An adult-size walking dummy of 20 kg sits on a pole by this frame, which also carries its spine and legs. Datum: middle of the hip axis; X sideways, Y rearward, Z up.

- Pole: 32 mm tube from below, ending at Z 40; an M8 bolt crosses it front to back at Z −12.
- Hips: 16 mm pins along X in flanged bushes, 18 outside, 12 long. Each leg's hub fills X 36 to 145, with a drum of 39 mm radius.
- Hip cords rise at X ±47, Y ±35.
- Spine: 40 mm tube, foot at Z 50, bonded.
- Two trunk muscles stand at X ±76, Z 72, on M10 studs that clamp 12 mm; each pulls up to 1450 N.
- Rubber hip stops, 42 × 20 × 20, press with 2.9 kN.
- Valve block: face at Y 57, M4 screws at X ±80, Z 61 and 81.
- Skin screws: M4 along Y at X ±125, Z 85.
- Pole's set screw: M8 from the front at Z 15, to take up the socket's play.
- At each hip: a cord guard on two M4 screws from below, at X ±30, Y ±16; a cap on two M4 screws along X, at Y ±13, Z 30; an angle board on two M3 screws along X, at Y 0, Z ±14.
- Clipped lines: 4 mm air tubes at X ±98, Y −50 and 48; 2.5 mm leads at X ±148 and ±154, Y 30.
- No metal structure. Ten a year.

So many axes meet here that separate plates would need a joint for each. One laser-sintered PA12 piece holds them all in place, and at ten a year it needs no mould.

A bridge 52 mm deep spans both hips. The cords pass 35 mm from the middle, so they clear its faces by almost 8 mm. Its underside lies at Z 46, 7 mm over the hubs' drums. Outer cheeks 12 mm thick take the whole length of a bush. Each hip's two bush seats are reamed in one pass, which keeps them in line.

The pole enters a 32.5 mm bore and bears on a 10 mm floor, which carries the weight; the cross bolt keeps the frame from turning or lifting off. Above that floor the spine is bonded 70 mm deep in a socket of 52 outside, with a cross dowel.

Keels under the bridge carry the rubber stops. Wells from below leave 12 mm of seat for the muscles' studs. Screws run in brass inserts.

The part in CadQuery (millimetres):

```python
"""Pelvis frame."""

import math
import cadquery as cq

HIP_X = 116
RANGE = {"hip": (-20, 50)}
POLE_D = 32
POLE_TOP = 40
POLE_BOLT_Z = -12
POLE_SOCKET, POLE_BOLT_HOLE, POLE_SET_Z, POLE_SET_L, POLE_INSERT = POLE_D + 0.5, 8.3, 15, 16, (9, 12)  # the bolt clocks the dummy, and a set screw takes up the socket's play
CLEAR_4 = 4.5
CLEAR_10 = 10.5
INSERT_L, INSERT_OVER, INSERT_LEAD = {3: 6, 4: 8, 5: 10, 8: 8}, 1, 0.3  # length by thread; the hole's diameter over the thread's, and its start ahead of the insert
BOARD_SCREW = (3, 8)
COVER_SCREW = (4, 16)
BLOCK_SCREW = (4, 35)
DOWEL_HOLE = 4.1
SOCKET_DOWEL = {"spine": (100, 50)}
NUT_WELL = 23
GLUE_GAP, LEAD_IN = 0.2, 0.5  # a side
BUSH = {16: (18, 12, 24, 1)}  # bore: outside, length, flange, its thickness
HINGE = {"hip": dict(pin=16, faces=(-80, 29), cheek=12, round=24, flare=24, crown=46)}
STOP = {"hip": dict(x=6, length=42, radii=(30, 50), thick=20, spread=68, haunch=(26, 50))}
SENSOR_SPAN, SENSOR_POST, SENSOR_LIFT = 28, 7.8, 5
MUSCLE = {"Hip": dict(fitting=28)}
SEAT_T = {"trunk": 12}  # what a stud's two nuts clamp
AIR_TUBE = {"knee": 4}  # a knee's tubes are thin, to bend over the hip
PULLEY = {"hip": 35}  # radius to the middle of the cord
GUARD_TAB = 4
HIP_GUARD_SCREWS = ((-86, -16), (-86, 16))
HIP_PULLEY_X = 47
TRUNK_MUSCLE_X = 76
BRIDGE_Y, BRIDGE_TOP, HIP_END_ROOM = 26, 72, 5
PELVIS_LUG = (125, 85, 10)  # x, z, half thickness
SPINE_D = 40
SPINE_Z = (50, 481)
SPINE_SOCKET = 52
HIP_CAP_SCREWS, HIP_CAP_FLOOR = ((-13, 30), (13, 30)), 7
MANIFOLD = (170, 56, 26)
MANIFOLD_SCREWS = [(x, y) for x in (-80, 80) for y in (-2, 18)]
LOWER_BLOCK = (57, 63)
PCB_T = 1.6
LEAD_D = 2.5
CLIP_WALL, CLIP_L, CLIP_MOUTH = 1.5, 6, 0.75  # the mouth as a share of the line's diameter
PELVIS_TUBE_CLIPS, PELVIS_LEAD_CLIPS = ((98, -50, 69), (98, 48, 69)), ((148, 30, 34), (154, 30, 34))


def bore(plane, mouth, floor, d, through=False):
    """A hole along the plane's x axis, with a lead-in at its mouth, or at both."""
    r, lead = d / 2, math.copysign(LEAD_IN, floor - mouth)
    end = [(floor - lead, r), (floor, r + LEAD_IN)] if through else [(floor, r)]
    profile = [(mouth, 0), (mouth, r + LEAD_IN), (mouth + lead, r), *end, (floor, 0)]
    return cq.Workplane(plane).polyline(profile).close().revolve(360, (0, 0, 0), (1, 0, 0))


def polar(radius, angle):
    """(y, z) about a hinge's pin, at an angle from straight down toward the front."""
    return -radius * math.sin(math.radians(angle)), -radius * math.cos(math.radians(angle))


def beside(radius, angle, offset):
    """(y, z) so far from a radius, on the side of the larger angles."""
    return tuple(u + v for u, v in zip(polar(radius, angle), polar(offset, angle + 90)))


def insert_holes(mouths, size, reach):
    """Printed to size, and 1 deeper than insert and screw."""
    deep = max(INSERT_L[size], reach) + 1
    holes = mouths.circle((size + INSERT_OVER) / 2).extrude(INSERT_LEAD + deep)
    return holes.translate(mouths.plane.zDir * -INSERT_LEAD)


def clip(spot, d, stalk):
    """A snap clip: its line runs along Z, and its mouth faces away from the frame."""
    jaws = (
        cq.Workplane("XY").circle(d / 2 + CLIP_WALL).extrude(CLIP_L / 2, both=True)
        .union(cq.Workplane("XY").box(stalk, d + 2 * CLIP_WALL, CLIP_L).translate((-stalk / 2, 0, 0)))
        .cut(cq.Workplane("XY").circle(d / 2).extrude(CLIP_L, both=True))
        .cut(cq.Workplane("XY").box(d + CLIP_WALL, CLIP_MOUTH * d, 2 * CLIP_L, centered=(False, True, True)))
    )
    return jaws.rotate((0, 0, 0), (0, 0, 1), math.copysign(90, spot[1])).translate(spot)


def stop_keel(joint):
    s = STOP[joint]
    (inner, outer), (y, z) = s["radii"], s["haunch"]
    middle = 180 + sum(RANGE[joint]) / 2  # the stops lean to the middle of the range
    front, rear = (
        [*(beside(r, middle - way * s["spread"], way * s["thick"]) for r in (inner - 1, outer + 1)), (-way * y, z)]
        for way in (1, -1)
    )
    start = HIP_X + s["x"] - s["length"] / 2
    return cq.Workplane("YZ", origin=(start, 0, 0)).polyline([*rear, *front[::-1]]).close().extrude(s["length"])


POLE_SET_FACE = -POLE_SOCKET / 2 - POLE_SET_L

hip = HINGE["hip"]
inner, face, crown = HIP_X + hip["faces"][0], HIP_X + hip["faces"][1], hip["crown"]
outer = face + hip["cheek"]
lug_x, lug_z, lug_y = PELVIS_LUG
spine_top = SPINE_Z[0] + 70

# middle and bridge
frame = (
    cq.Workplane("XY", origin=(0, 0, -BRIDGE_Y))
    .rect(2 * inner, 2 * BRIDGE_Y).extrude(BRIDGE_Y + BRIDGE_TOP)
    .union(cq.Workplane("XY", origin=(0, 0, -40)).circle((POLE_D + 12) / 2).extrude(40))
    .union(cq.Workplane("XZ").moveTo(0, POLE_SET_Z).circle(9).extrude(-POLE_SET_FACE))
    .union(
        cq.Workplane("XZ")
        .polyline([(-outer, 40), (-outer + 12, 40), (-outer + 12, crown), (outer - 12, crown), (outer - 12, 40), (outer, 40), (outer - 20, BRIDGE_TOP), (20 - outer, BRIDGE_TOP)])
        .close().extrude(BRIDGE_Y, both=True)
    )
    .union(cq.Workplane("XY", origin=(0, 0, BRIDGE_TOP)).circle(SPINE_SOCKET / 2).extrude(spine_top - BRIDGE_TOP))
)

# one hip's cheek, sensor posts, keel, lug and clips
fork = (
    cq.Workplane("YZ", origin=(face, 0, 0)).circle(hip["round"]).extrude(hip["cheek"])
    .union(cq.Workplane("YZ", origin=(face, 0, 0)).moveTo(0, 41 / 2).rect(2 * hip["flare"], 41).extrude(hip["cheek"]))
    .union(
        cq.Workplane("YZ", origin=(outer - 1, 0, 0))
        .pushPoints([(0, -SENSOR_SPAN / 2), (0, SENSOR_SPAN / 2)])
        .circle(SENSOR_POST / 2).extrude(1 + SENSOR_LIFT)
    )
    .union(stop_keel("hip"))
    .union(
        cq.Workplane("XY", origin=(lug_x, 0, BRIDGE_TOP))
        .rect(16, 2 * lug_y).extrude(lug_z + 10 - BRIDGE_TOP)
        .edges("|Z").fillet(2)
    )
)
for spots, d in ((PELVIS_TUBE_CLIPS, AIR_TUBE["knee"]), (PELVIS_LEAD_CLIPS, LEAD_D)):
    for spot in spots:
        fork = fork.union(clip(spot, d, abs(spot[1]) - hip["flare"] + 1))
frame = frame.union(fork).union(fork.mirror("YZ"))

# manifold pads
block_y, block_z = LOWER_BLOCK
frame = frame.union(
    cq.Workplane("XZ", origin=(0, block_y, block_z))
    .pushPoints([(-80, 8), (80, 8)]).rect(12, 32).extrude(block_y - BRIDGE_Y + 4)
)

# trunk muscles, lugs and hip muscles
studs = [(-TRUNK_MUSCLE_X, 0), (TRUNK_MUSCLE_X, 0)]
frame = (
    frame
    .cut(cq.Workplane("XY", origin=(0, 0, crown)).pushPoints(studs).circle(NUT_WELL / 2).extrude(BRIDGE_TOP - SEAT_T["trunk"] - crown))
    .cut(cq.Workplane("XY", origin=(0, 0, crown)).pushPoints(studs).circle(CLEAR_10 / 2).extrude(BRIDGE_TOP - crown))
    .cut(cq.Workplane("XZ").pushPoints([(-lug_x, lug_z), (lug_x, lug_z)]).circle(CLEAR_4 / 2).extrude(lug_y, both=True))
    .cut(  # room for a muscle's end as the stop gives
        cq.Workplane("XY", origin=(0, 0, BRIDGE_TOP - HIP_END_ROOM))
        .rarray(2 * HIP_PULLEY_X, 2 * PULLEY["hip"], 2, 2)
        .circle((MUSCLE["Hip"]["fitting"] + 3) / 2).extrude(HIP_END_ROOM)
    )
)

# hip pins
bush = BUSH[hip["pin"]][0]
for side in (1, -1):
    for inside, outside in ((inner, inner - hip["cheek"]), (face, outer)):
        frame = frame.cut(bore("XY", side * inside, side * outside, bush, through=True))  # H7 for the bush
frame = frame.cut(cq.Workplane("YZ").circle(bush / 2).extrude(inner - 1, both=True))

# pole and spine
dowel_z, dowel_l = SOCKET_DOWEL["spine"]
frame = (
    frame
    .cut(bore("ZX", -40, POLE_TOP, POLE_SOCKET))
    .cut(bore("ZX", spine_top, SPINE_Z[0], SPINE_D + 2 * GLUE_GAP))
    .cut(cq.Workplane("XZ").moveTo(0, dowel_z).circle(DOWEL_HOLE / 2).extrude(dowel_l / 2 + 4, both=True))  # reamed
    .cut(cq.Workplane("XZ").moveTo(0, POLE_BOLT_Z).circle(POLE_BOLT_HOLE / 2).extrude(BRIDGE_Y, both=True))
    .cut(cq.Workplane("XZ").moveTo(0, POLE_SET_Z).circle(POLE_INSERT[0] / 2).extrude(-POLE_SET_FACE))
)

# inserts for the valve block, angle boards, hip caps and hip guards
manifold_mouths = cq.Workplane("XZ", origin=(0, block_y, block_z)).pushPoints(MANIFOLD_SCREWS)
frame = frame.cut(insert_holes(manifold_mouths, BLOCK_SCREW[0], BLOCK_SCREW[1] - MANIFOLD[2]))

board_mouths = cq.Workplane("ZY", origin=(outer + SENSOR_LIFT, 0, 0)).pushPoints([(-SENSOR_SPAN / 2, 0), (SENSOR_SPAN / 2, 0)])
cap_mouths = cq.Workplane("ZY", origin=(outer, 0, 0)).pushPoints([(z, y) for y, z in HIP_CAP_SCREWS])
guard_mouths = cq.Workplane("XY", origin=(HIP_X, 0, -BRIDGE_Y)).pushPoints(HIP_GUARD_SCREWS)
holes = (
    insert_holes(board_mouths, BOARD_SCREW[0], BOARD_SCREW[1] - PCB_T)
    .union(insert_holes(cap_mouths, COVER_SCREW[0], COVER_SCREW[1] - HIP_CAP_FLOOR))
    .union(insert_holes(guard_mouths, COVER_SCREW[0], COVER_SCREW[1] - GUARD_TAB))
)
frame = frame.cut(holes).cut(holes.mirror("YZ"))

result = frame
```
